To show that a lift's ball screw really turns, a sensor has to give one pulse for each 0.5 mm of lift; the screw's lead is 5 mm and it runs at up to 2,400 rpm. The part that the sensor reads sits on the screw's 10 mm tail, against a 12 mm shoulder, and a belt pulley clamps it from below. A key 3 mm wide stands 6.2 mm from the axis. The sensor is inductive, 5 mm in diameter, with a range of 1.5 mm. It points at the axis 1.5 mm below the shoulder, from a wall 29 mm away, and can be screwed in or out. The part must come off downward through an opening 56 mm wide. It runs in air, near grease; 60 a year.

One pulse each 0.5 mm on a 5 mm lead means ten teeth. The wheel carries no torque, so a flat blank is enough: laser-cut 304, 3 mm thick, with teeth, bore and keyway in one cut. Clamped on the shoulder, its middle lies on the sensor's axis.

The outside diameter is 48 mm, which leaves 4 mm on each side in the opening. The slots are 7.5 mm wide and the teeth about as wide, so both exceed the sensor's 5 mm. With the sensor set 0.5 mm from the rim, the slot's floor is 4.5 mm away, well beyond the 1.5 mm range. At 2,400 rpm it gives 400 pulses a second.

The bore is 10.2 mm and the keyway 3.2 mm wide, so a laser-cut edge slides on without reaming. The rim is thinner than the sensor's face, so the signal must be tried.

CAD program (FreeCAD, mm):

```python
"""Pulse wheel. Keyed to the ball screw, and clamped on its shoulder by the pulley: it tells the controller that the screw follows the motor."""

import math
import FreeCAD as App
import Part
from FreeCAD import Vector

KEYS = {10: (3, 10, 1.8, 1.4), 12: (4, 12, 2.5, 1.8), 14: (5, 20, 3, 2.3)}  # DIN 6885, by shaft: width, length, and depth in shaft and hub
SCREW_END_D = 10
PULSE_D, PULSE_ROOT_D, PULSE_T, PULSE_TEETH, PULSE_PLAY = 48, 40, 3, 10, 0.2  # one pulse for each 0.5 of lift

key_w, _, _, key_depth = KEYS[SCREW_END_D]
wheel = Part.makeCylinder(PULSE_D / 2, PULSE_T)

gap_w = round(math.pi * PULSE_D / (2 * PULSE_TEETH), 1)
gap = Part.makeBox(PULSE_D - PULSE_ROOT_D, gap_w, PULSE_T, Vector(PULSE_ROOT_D / 2, -gap_w / 2, 0))
for i in range(PULSE_TEETH):
    wheel = wheel.cut(gap.rotated(Vector(0, 0, 0), Vector(0, 0, 1), i * 360 / PULSE_TEETH))

bore = Part.makeCylinder((SCREW_END_D + PULSE_PLAY) / 2, PULSE_T)
keyway_w = key_w + PULSE_PLAY
keyway = Part.makeBox(SCREW_END_D / 2 + key_depth + PULSE_PLAY, keyway_w, PULSE_T, Vector(0, -keyway_w / 2, 0))
wheel = wheel.cut(bore).cut(keyway)

result = wheel.removeSplitter()
Part.show(result)
```
